The ripper behind a dozer hangs on two pairs of parallel links. Cheeks standing on a bracket plate hold the links' front pins, with one cheek on each side of every link.

Datum: the lower pin's axis, x aft, z up.

- Upper pin at z 400, directly above. Both pins are 44.94 mm across.
- The bracket plate's face is 69 mm forward of the pins and runs from z -100 to z 500.
- The links end in a radius of up to 60 mm and swing from 29° below level to 42° above.
- At full depth and full pull, each cheek takes 81 kN at the upper pin, pushing forward and up at 29°, and 55 kN at the lower pin, pulling aft and down at 29°.
- Each pin is locked by a keeper on two M10 threads, 47 mm from its axis.

Twenty a year. Stones and mud.

One cheek carries both pins, so their 400 mm spacing comes from a single setting on the mill and not from the welder's jig. Its outline is plasma cut from 25.4 mm S355. The pins have only 45.24 - 44.94 = 0.3 mm of play, and a plasma cut through such plate tapers and strays by more, so both holes are cut 5 mm small and bored to 45.24 mm in that setting.

The upper pin bears hardest: 81 kN / (45 × 25.4 mm²) = 71 MPa. Round each 45.24 mm hole the plate has a radius of 62 mm. The lower pin pulls outward on 2 × 39.4 × 25.4 = 2,000 mm², which is 28 MPa.

The two pins load the cheek in opposite directions and try to turn it on the bracket. Its root is therefore long, 570 mm, reaching 85 mm beyond each pin.

Between the pins a hollow of 290 mm radius runs smoothly into both round ends and leaves 69 mm of plate at its deepest. The keepers' threads lie on the inner side of each pin, toward the other one, where the plate is broad.

The part in build123d (millimetres):

```python
"""Bracket cheek. Drawn in the machine's axes: x runs forward, z up, and the lower pin lies at x -490, z 400."""

import math
from build123d import *

T25 = 25.4


def polar(r, angle, x=0, y=0):
    return x + r * math.cos(math.radians(angle)), y + r * math.sin(math.radians(angle))


def grid(xs, ys):
    return [(x, y) for x in xs for y in ys]


def side_plane(thickness):
    """The x-z plane from which a plate of that thickness grows to stand centred on y = 0."""
    return Plane.XZ.offset(-thickness / 2)


FRAME_REAR = -370
PIN_HOLE = 45.24
LUG_R = 62
KEEPER_BOLTS = grid((42,), (-22, 22))
RIPPER_PIVOT = (-490, 400)
RIPPER_SPAN = 400
BRACKET_FACE = FRAME_REAR - 2 * T25


def wrap(plane, circles):
    """The outline that a string makes, laid anticlockwise round circles (x, y, r); a negative r is a hollow, none a sharp corner."""
    circles = [(*c, 0)[:3] for c in circles]
    runs = []
    for (x0, y0, r0), (x1, y1, r1) in zip(circles, circles[1:] + circles[:1]):
        out = math.degrees(math.atan2(y1 - y0, x1 - x0) - math.acos(max(-1, min(1, (r0 - r1) / math.hypot(x1 - x0, y1 - y0)))))
        runs.append((polar(r0, out, x0, y0), polar(r1, out, x1, y1), out))
    with BuildSketch(plane) as sketch:
        with BuildLine():
            for (x, y, r), (_, arrive, before), (leave, end, after) in zip(circles, runs[-1:] + runs, runs):
                if math.dist(arrive, leave) > 1e-6:
                    turn = (after - before) % 360 if r > 0 else -((before - after) % 360)
                    ThreePointArc(arrive, polar(r, before + turn / 2, x, y), leave)
                if math.dist(leave, end) > 1e-6:
                    Line(leave, end)
        make_face()
    return sketch.sketch


def drill(plane, points, d, depth=None):
    with Locations(plane), Locations(*points):
        Hole(d / 2, depth or 4000)


def pin_hole(plane, at, keeper_angle):
    """The hole for a pin, and the two tapped holes for its keeper."""
    drill(plane, [at], PIN_HOLE)
    drill(plane, [polar(math.hypot(x, y), keeper_angle + math.degrees(math.atan2(y, x)), *at) for x, y in KEEPER_BOLTS], 10)


x, z = RIPPER_PIVOT
with BuildPart() as cheek:
    extrude(wrap(side_plane(T25), [(BRACKET_FACE, z - 85), (BRACKET_FACE, z + RIPPER_SPAN + 85), (x, z + RIPPER_SPAN, LUG_R), (x - 290, z + RIPPER_SPAN / 2, -290), (x, z, LUG_R)]), T25)
    pin_hole(Plane.XZ, (x, z), 75)
    pin_hole(Plane.XZ, (x, z + RIPPER_SPAN), -75)

result = cheek.part
```
